Contactor, relays, converters and a circuit board stand on the floor pan of a 48 V vehicle, beside the battery and under the load floor. They need protection from fingers, dropped tools and drips. Datum: a point on the pan's top face amid these units; x away from the battery, z up, in mm.

- Units and their cables fill x ±93, y ±141, z up to 117.
- Cables enter along the whole side that faces the battery (−x), all below z 111 there.
- The pan has M5 threads at x ±70, y ±159.
- Room: x ±110, y ±172; other cables cross above z 148.
- A frame rail runs across above it at z 248. For fault finding it comes out sideways, toward +x, once a body panel there is off.
- Damp air, vibration, no load beyond a leaning hand.
- Needed: 100 a year.

It carries no load, so 1.21 mm DC01 is enough, and powder coating handles the damp. One laser-cut blank folds into a hood of 204 x 290 mm, 130 mm high. That leaves about 12 mm over the highest cable and 18 mm under those that cross above.

Both ends run down to the pan and turn out into feet that reach y ±170. The 5.5 mm screw holes lie there, in the open, where a key reaches them from above. The far side comes down to 1 mm above the pan, so it cannot rock the hood on its feet.

The side toward the battery stays open for the cables. A 14 mm lip stiffens the top edge there and sheds drips. It ends at z 116, 5 mm over the cables that enter. To come out sideways the hood is first lifted 10 mm: the lip then passes 9 mm over the highest cable, and the top 8 mm under those that cross above. Adjoining walls stop short of each other at the corners, so they fold without touching and need no weld.

The part in build123d (millimetres):

```python
"""Electrics cover. A hood over the controller and switchgear; it is open toward the battery, for the cables."""

from build123d import *

THIN = 1.21
CLEAR = {3: 3.4, 4: 4.5, 5: 5.5, 6: 6.6, 8: 9, 10: 10.2, 12: 12.2}  # screw holes
HOOD, HOOD_X, HOOD_FOOT, HOOD_LIP = (204, 290, 130), 230, 25, 14
HOOD_SCREWS = [(HOOD_X + a * 70, b * 159) for a in (-1, 1) for b in (-1, 1)]


def shifted(points, by):
    """An open polyline moved sideways, to its left."""
    normals = [(Vector(b) - Vector(a)).normalized().rotate(Axis.Z, 90) for a, b in zip(points, points[1:])]
    pairs = zip([normals[0], *normals], [*normals, normals[-1]])
    return [tuple(Vector(p) + (m + n) * (by / (1 + m.dot(n))))[:2] for p, (m, n) in zip(points, pairs)]


def rounded(corners, plane=Plane.XY):
    """A polygon of corners (x, y) or (x, y, radius)."""
    with BuildSketch(plane) as outline:
        with BuildLine():
            Polyline([c[:2] for c in corners], close=True)
        make_face()
        for x, y, *radius in corners:
            if radius and radius[0]:
                fillet(outline.vertices().sort_by_distance((x, y, 0))[0], radius[0])
    return outline.sketch


def folded(points, t, r, plane=Plane.XY):
    """Section of a folded sheet: one face runs through the points, and the metal lies to their left."""
    left = [(Vector(b) - Vector(a)).cross(Vector(c) - Vector(b)).Z > 0 for a, b, c in zip(points, points[1:], points[2:])]
    near = [0, *(r + t * turn for turn in left), 0]
    far = [0, *(r + t * (not turn) for turn in left), 0]
    return rounded([(*p, q) for p, q in zip(points, near)] + [(*p, q) for p, q in zip(shifted(points, t), far)][::-1], plane)


def discs(points, d, plane=Plane.XY):
    """Round holes or pins of one size."""
    with BuildSketch(plane) as pattern:
        with Locations(*points):
            Circle(d / 2)
    return pattern.sketch


w, l, h = HOOD
with BuildPart() as hood:
    points = [(-l / 2 - HOOD_FOOT, 0), (-l / 2 + THIN, 0), (-l / 2 + THIN, h - THIN), (l / 2 - THIN, h - THIN), (l / 2 - THIN, 0), (l / 2 + HOOD_FOOT, 0)]
    extrude(folded(points, THIN, THIN, Plane.YZ), amount=w / 2 - 4, both=True)
    extrude(folded([(w / 2, 1), (w / 2, h), (-w / 2, h), (-w / 2, h - HOOD_LIP)], THIN, THIN, Plane.XZ), amount=l / 2 - 4, both=True)
    extrude(discs([(x - HOOD_X, y) for x, y in HOOD_SCREWS], CLEAR[5]), amount=THIN, mode=Mode.SUBTRACT)

result = hood.part
```
